Heights here run from the rotor's top face, positive upward. The part joins a drone motor's rotor to its bearings and centres the propeller clamp.

The rotor has a 12 mm bore from -2 to -8, and above that a recess 15.5 mm across. Below it come a 1 mm shim, a bearing from -9 to -15 and another from -32 to -38, both with 12 mm bores. A 3 mm retaining disc with an M5 x 12 screw closes the lower end and bears on the lower bearing's inner ring.

The propeller clamp stands on the top face; it is 12 mm high and has a 10 mm bore. Lift of 120 N pulls the rotor upward and must reach the retaining disc through your part. Driving torque goes from rotor to blades directly and doesn't pass here. Up to 4,400 rpm, in spray mist. 800 needed a year.

Lift is the load, so the shaft is a tie with a head. The head, 15 mm across and 2 mm thick, sits in the rotor's recess and holds the rotor down. At the other end an M5 thread 12 mm deep takes the retainer's screw. Round that thread 93 mm² remains, so 120 N gives little over 1 MPa; the diameter is set by the bearings.

It is turned from 303 stainless, which cuts freely and stands the mist, and then ground, because bearings and balance depend on its roundness. The wheel leaves a radius of some 0.2 mm in a corner, and in a plain corner the rotor and the clamp would ride on that radius, up to 0.2 mm off their seats. So under the head and at the pilot's foot a groove 1 mm wide and 0.2 mm deep is turned into the ground diameter, and both seat flat. The groove under the head leaves 106 mm², more than remains round the thread, and 4.6 mm of full press fit.

The bearing length is 12 mm for a push fit. Inside the rotor it grows by 0.035 mm for a press fit, and the step lies beyond the bearings, so they pass freely. The shaft ends level with the lower bearing.

On top a pilot of 9.98 mm, 9 mm high, centres the clamp with 0.02 mm of play. Both ends and the press fit have 0.4 mm lead-ins.

CAD program (CadQuery, mm):

```python
"""Motor shaft; z points up, and the rotor's top face lies at z = 46."""

import cadquery as cq

MOTOR_H = 46
BEARING_D = 12
STACK_Z = 8
BELL_T = 8
SHAFT_PRESS, SHAFT_HEAD_D, SHAFT_HEAD_H, PILOT_D, PILOT_H = 0.035, 15, 2, 10, 9
PILOT_PLAY = 0.02
SHAFT_THREAD = (5, 12)
LEAD_IN = 0.4
RELIEF_W, RELIEF_D = 1, 0.2  # grooves under the head and at the pilot's foot clear the grinding wheel's radius


def profile(*points):
    """Half of a round piece's section, as (radius, z)."""
    return cq.Workplane("XZ").polyline(points).close()


r, head, roof, top, lip = BEARING_D / 2, MOTOR_H - SHAFT_HEAD_H, MOTOR_H - BELL_T, MOTOR_H + PILOT_H, LEAD_IN
tight, pilot, (thread, depth) = r + SHAFT_PRESS / 2, (PILOT_D - PILOT_PLAY) / 2, SHAFT_THREAD
shaft = profile(
    (0, STACK_Z + depth), (thread / 2, STACK_Z + depth), (thread / 2, STACK_Z), (r - lip, STACK_Z), (r, STACK_Z + lip), (r, roof),
    (tight, roof + lip), (tight, head - RELIEF_W), (tight - RELIEF_D, head - RELIEF_W), (tight - RELIEF_D, head), (SHAFT_HEAD_D / 2, head),
    (SHAFT_HEAD_D / 2, MOTOR_H), (pilot - RELIEF_D, MOTOR_H), (pilot - RELIEF_D, MOTOR_H + RELIEF_W), (pilot, MOTOR_H + RELIEF_W), (pilot, top - lip),
    (pilot - lip, top), (0, top)).revolve(360, (0, 0, 0), (0, 1, 0))

result = shaft
```
